Two identical jaws, set half a turn apart about z, slide along x to hold a person's hand, and four are needed a year. Measured from the claw's centre and its servo's front face, both ride on two 4 mm steel rods at y = ±9, z = 25.5 mm; a link moves each by an M3 shoulder screw from below, seated at z = 15.5, from x = 21 with the 2 mm rubber pads touching to x = 58 mm open. The rods' bay is 31 mm wide, ends at x = ±63.5, and is roofed from z = 31.4 to 33 mm except for an 8 mm slot along x. The pads, 20 x 30 mm, are centred at z = 77; they squeeze with up to 40 N, a person may pull sideways with 50 N, and pushing at the pads must open the jaws without power.

Pushing at a pad, 51.5 mm above the rods, tends to cock the jaw and jam it. A sleeve slides while friction stays below its length / (2 x 51.5), so 40 mm allows 0.39 where 10 mm would allow only 0.10. Each jaw therefore has one 40 mm sleeve and, on the other rod, a 10 mm foot. With the pads touching, the sleeve ends 1 mm short of the other jaw's foot, so it could hardly be longer.

The sleeve's bore is 4.3 mm. The foot's hole is a slot, 0.8 mm longer across, so the rods' spacing may be off.

A 7 mm neck passes the roof's slot and carries a 28 mm wide finger that tapers toward its tip. The sideways pull bends the neck, taken as solid, with 50 x 46 / 192 = 12 MPa. The jaw is PETG, printed on its side so that the layers run along the finger. The link's screw enters a brass insert.

The part in CadQuery (millimetres):

```python
"""Claw jaw. The origin lies on the link's pin; the gripping face looks toward -x. The long sleeve keeps the jaw from cocking when it is pushed open at the pad."""

import cadquery as cq

CHAMFER = 0.5
CRANK_TOP = 9.5
PIN_L = 6
RAIL_TOP = 31.4
ROD_D, ROD_Y, ROD_Z, SLIDER = 4, 9, 25.5, (-35.5, 4.5, 19.5, 31)
JAW_WEB, JAW_FOOT, JAW_NECK, JAW_PLAY = 4, -5.5, 3.5, 0.5  # each jaw's long sleeve passes the other's web, up to its short foot
CLAW_COVER = 1.6
ROD_PLAY, ROD_FLOAT = 0.3, 0.8  # one rod guides a jaw; the other runs in a slot, so that their pitch may be off
JAW_W = 28
JAW_FACE = -19
JAW_TIP = 93

x0, x1, z0, z1 = SLIDER
bore, half, root = ROD_D + ROD_PLAY, JAW_W / 2, RAIL_TOP + CLAW_COVER + JAW_PLAY

rods = (
    cq.Workplane("YZ", origin=(x0, 0, 0))
    .moveTo(-ROD_Y, ROD_Z)
    .circle(bore / 2)
    .moveTo(ROD_Y, ROD_Z)
    .slot2D(bore + ROD_FLOAT, bore)
    .extrude(x1 - x0)
)
slider = (
    cq.Workplane("XY", origin=(0, 0, z0))
    .polyline([
        (x0, -half),
        (x1, -half),
        (x1, half),
        (JAW_FOOT, half),
        (JAW_FOOT, JAW_WEB),
        (JAW_FACE, JAW_WEB),
        (JAW_FACE, -JAW_WEB - JAW_PLAY),
        (x0, -JAW_WEB - JAW_PLAY),
    ])
    .close()
    .extrude(z1 - z0)
    .cut(rods)
    .faces("|X")
    .edges("%CIRCLE")
    .chamfer(CHAMFER)
)

foot = (
    cq.Workplane("XY", origin=(0, 0, CRANK_TOP + PIN_L))
    .rect(2 * x1, JAW_W)
    .extrude(z0 - CRANK_TOP - PIN_L)
)
neck = cq.Workplane("XY", origin=(JAW_FACE, -JAW_NECK, z1)).box(
    x1 - JAW_FACE, 2 * JAW_NECK, root - z1, centered=False
)

knee = (JAW_FACE + 14, JAW_TIP - 25)
claw = (
    cq.Workplane("XZ")
    .polyline([(JAW_FACE, root), (x1, root), knee, (JAW_FACE + 7, JAW_TIP), (JAW_FACE, JAW_TIP)])
    .close()
    .extrude(half, both=True)
    .faces(">Z")
    .edges(">X")
    .fillet(4)
)

pocket = cq.Workplane("XY", origin=(0, 0, CRANK_TOP + PIN_L)).circle(4 / 2).extrude(9)  # for a brass insert

result = slider.union(foot).union(neck).union(claw).cut(pocket)
```
